Design the bone next to the knuckle for a tendon-driven robot finger. Thirty a year, for index, middle and ring fingers.

Origin on the knuckle pin; x along the finger, z toward its back. The next pin is at x = 41. Both pins are 2 × 14 mm, grooved to grip a 2 mm hole, and lie across the finger.

The knuckle's tongue is 6.2 mm wide and holds its pin fast. The following segment has a fork with a 6.7 mm gap and turns on its pin. Both joints bend 0 to 90° toward the palm and must stop when straight.

Four lines run here:
- one of 0.5 mm braid, under the knuckle pin at z = −2.75, ends in this bone and pulls up to 70 N;
- a second comes over that pin at +2.75 and leaves under the next at −2.75;
- a third starts here and leaves over the next pin;
- a 1.2 mm elastic cord runs along the back over both.

Neighbouring fingers allow 16 mm of width.

The bone is a bar 15 mm wide and 11 deep, printed in PETG. It lies on its back, so the layers run along the finger and bending does not pull them apart.

The near end is a fork with 2.2 mm eyes that turns on the knuckle's pin. The far end is a tongue 6.2 mm wide with a 2 mm seat that grips the next pin. Both holes are drilled after printing. The square back corners of tongue and fork stop the joint just past straight: the 0.25 mm of play between them lets it lean back about 2.7° before they meet. That misses the need to stop when straight. On the 2 mm next to the back, the ends of the fork's cheeks and of the tongue must each stand out 0.25 mm further, and be filed on the bench until the joint stops straight; so far from the pin's height, they swing clear as it bends. The pad side is rounded so that it can fold.

A slot 3.2 mm wide runs through the middle, high enough for the second tendon to cross from back to front. On the far hub, 2.5 mm in radius, a thin rib keeps tendon and cord apart. The rib runs out to the back, so it grows from the printer's bed.

Two tendons end here. Each leaves by a 1.2 mm side hole, and its knot sits in a recess 3 mm wide and 1.5 deep, clear of the next finger.

The model, in OpenSCAD:

```openscad
// First segment.

$fn = 96;

FINGER_W = 15;
FINGER_T = 11;
FINGER_R = 2.5;
CREASE = 3;  // the bevel of a segment's pad at the next joint
TONGUE_W = 6.2;
JOINT_PLAY = 0.25;
GROOVE_W = 3.2;
HUB_R = 2.5;
JOINT_GAP = FINGER_T / 2 + JOINT_PLAY;
PIN_D = 2;
PIN_EYE = 2.2;
TENDON_D = 0.5;
CORD_D = 1.2;
TENDON_OFF = HUB_R + TENDON_D / 2;
CORD_OFF = HUB_R + CORD_D / 2;
LANE_RIB = [-0.2, 0.7];
LANE_RIB_R = 3.1;
LANE_RIB_AT = 0.5;
CORE_ROOF = CORD_OFF + 0.8;
TIE_HOLE = 1.2;
KNOT_SEAT = [3, 1.5];
TIE_OFF = 13;

length = 41;
half = FINGER_T / 2;
eps = 0.01;

// Where tendons end in a segment, as [x, z]: the one that bends it, and the one that bends the tip.
tie_offs = [[TIE_OFF, 0.8 - TENDON_OFF], [length - TIE_OFF, TENDON_OFF - 0.8]];

// An XZ profile, extruded along y about the middle.
module across(width) {
    rotate([90, 0, 0])
        linear_extrude(width, center = true)
            children();
}

module finger_bar(x0, x1) {
    w = FINGER_W / 2;
    translate([x0, 0, 0])
        rotate([90, 0, 90])
            linear_extrude(x1 - x0)
                hull() {
                    for (side = [-1, 1])
                        translate([side * (w - FINGER_R), FINGER_R - half])
                            circle(FINGER_R);
                    polygon([[-w, 0], [w, 0], [w, half - 1], [w - 1, half], [1 - w, half], [-w, half - 1]]);
                }
}

// The grooved tongue of a finger joint, about its pin. Its square back corner and the fork's stop the joint about 2.7 degrees past straight.
module tongue() {
    difference() {
        union() {
            difference() {
                across(TONGUE_W)
                    hull() {
                        circle(half);
                        polygon([[-JOINT_GAP - 1, -half], [half, half], [-JOINT_GAP - 1, half]]);
                    }
                across(GROOVE_W)
                    difference() {
                        square(3 * FINGER_T, center = true);
                        circle(HUB_R);
                    }
            }
            // the rib runs out to the back, so that it grows from the printer's bed
            translate([0, LANE_RIB[1], 0])
                rotate([90, 0, 0])
                    linear_extrude(LANE_RIB[1] - LANE_RIB[0])
                        union() {
                            translate([LANE_RIB_AT, LANE_RIB_AT])
                                circle(LANE_RIB_R);
                            translate([LANE_RIB_AT - LANE_RIB_R, LANE_RIB_AT])
                                square([2 * LANE_RIB_R, half - LANE_RIB_AT]);
                        }
        }
        across(FINGER_W)
            circle(d = PIN_D);  // the pin's grooves bite here
    }
}

// The near end of a segment: two cheeks that turn on the pin.
module fork_end_cut() {
    across(2 * FINGER_W)
        difference() {
            translate([-FINGER_T, -FINGER_T])
                square(FINGER_T);
            circle(half);
        }
    translate([-FINGER_T, -TONGUE_W / 2 - JOINT_PLAY, -half - eps])
        cube([FINGER_T + JOINT_GAP, TONGUE_W + 2 * JOINT_PLAY, FINGER_T + 2 * eps]);
    across(2 * FINGER_W)
        circle(d = PIN_EYE);
}

// The way of tendons and cord; a tendon that bends a joint bears on its floor.
module core_cut(x0, x1, top = CORE_ROOF) {
    floor_z = -TENDON_OFF - TENDON_D / 2;
    translate([x0, -GROOVE_W / 2, floor_z])
        cube([x1 - x0, GROOVE_W, top - floor_z]);
}

difference() {
    union() {
        difference() {
            finger_bar(-half, length - JOINT_GAP);
            for (side = [0, 1])
                mirror([0, side, 0])
                    translate([length - JOINT_GAP, TONGUE_W / 2, -half])
                        rotate([-90, 0, 0])
                            cylinder(r = CREASE, h = FINGER_W, $fn = 4);
        }
        translate([length, 0, 0])
            tongue();
    }
    fork_end_cut();
    core_cut(0, length - JOINT_GAP + eps);
    for (p = tie_offs)  // each knot is sunk in the side
        translate([p[0], FINGER_W / 2, p[1]])
            rotate([90, 0, 0]) {
                translate([0, 0, -eps])
                    cylinder(d = TIE_HOLE, h = FINGER_W / 2 + eps);
                translate([0, 0, -eps])
                    cylinder(d = KNOT_SEAT[0], h = KNOT_SEAT[1] + eps);
            }
}
```
